A filter regulator for compressed air has to hang upright over a robot's deck plate. Origin: the regulator's vertical axis at the plate's top face.

- The regulator's body is 25 mm square, and its top lies 50.5 mm above the plate. It weighs 110 g.
- A threaded neck, M20 × 1 and 10 mm long, rises from the top, with a nut 24 mm across flats and 4 mm thick.
- Its bowl hangs through a 30 mm hole in the plate.
- Air fittings leave on two opposite sides, along x, and a gauge looks toward −y. These three sides must stay open.
- The plate is 3 mm aluminium and can be tapped on the +y side.
- An aftercooler with its fan, 43 mm high, stands on the plate from y = 34 on.
- The robot walks and gets hit, and the tubes tug at the fittings.
- One is made a year.

Only the +y side is free, so the bracket is a Z: foot on the plate, upright behind the regulator, shelf over its top. One strip of 5052-H32 does it, laser-cut and folded twice. The sheet is 1.9 mm thick and 32 mm wide, with inside bends of 2 mm.

The upright's face stands at y = 17. That clears the 15 mm radius of the bowl's hole and leaves 4.5 mm behind the body. It also keeps the nut off the bend: the shelf is flat up to y = 15, and the nut's corners reach 13.9 mm.

The shelf's underside is at 50.5 mm, on the regulator's top. A 20.4 mm hole takes the neck, with 4.8 mm of metal left at the free end. The foot points away from the regulator, so its two M3 screws, 20 mm apart at y = 27.5, can be reached from above. It ends at y = 33, 1 mm short of the aftercooler.

The model, in build123d:

```python
"""Regulator bracket. A Z of sheet: its foot stands on the upper plate, and the regulator hangs upright from its shelf by a nut."""

from build123d import *

CLEAR = {3: 3.4, 4: 4.5, 5: 5.5, 6: 6.6}
DECK_Z = 214
DECK_T = 3.04
DECK_TOP = DECK_Z + DECK_T
REGULATOR_AT = (-222, -82, 255)
REGULATOR_BODY = 25
HANGER_W, HANGER_T, HANGER_BEND, HANGER_Y, HANGER_HOLE, HANGER_SCREWS = 32, 1.9, 2, (-15, 17, 33), 20.4, [(-10, 27.5), (10, 27.5)]  # the regulator's bracket, about its axis: y of the shelf's end, the upright and the foot's end
HANGER_H = REGULATOR_AT[2] + REGULATOR_BODY / 2 - DECK_TOP

end, wall, toe = HANGER_Y
with BuildPart() as bracket:
    with BuildSketch(Plane.YZ) as side:
        Polygon((end, HANGER_H), (wall, HANGER_H), (wall, 0), (toe, 0), (toe, HANGER_T), (wall + HANGER_T, HANGER_T), (wall + HANGER_T, HANGER_H + HANGER_T), (end, HANGER_H + HANGER_T), align=None)
        for heights, radius in (((HANGER_T, HANGER_H), HANGER_BEND), ((0, HANGER_H + HANGER_T), HANGER_BEND + HANGER_T)):
            fillet([v for v in side.vertices() if wall - 0.01 < v.X < wall + HANGER_T + 0.01 and any(abs(v.Y - z) < 0.01 for z in heights)], radius)
    extrude(amount=HANGER_W / 2, both=True)
    with Locations((0, 0, HANGER_H)):
        Hole(HANGER_HOLE / 2)
    with Locations(*HANGER_SCREWS):
        Hole(CLEAR[3] / 2)

result = bracket.part
```
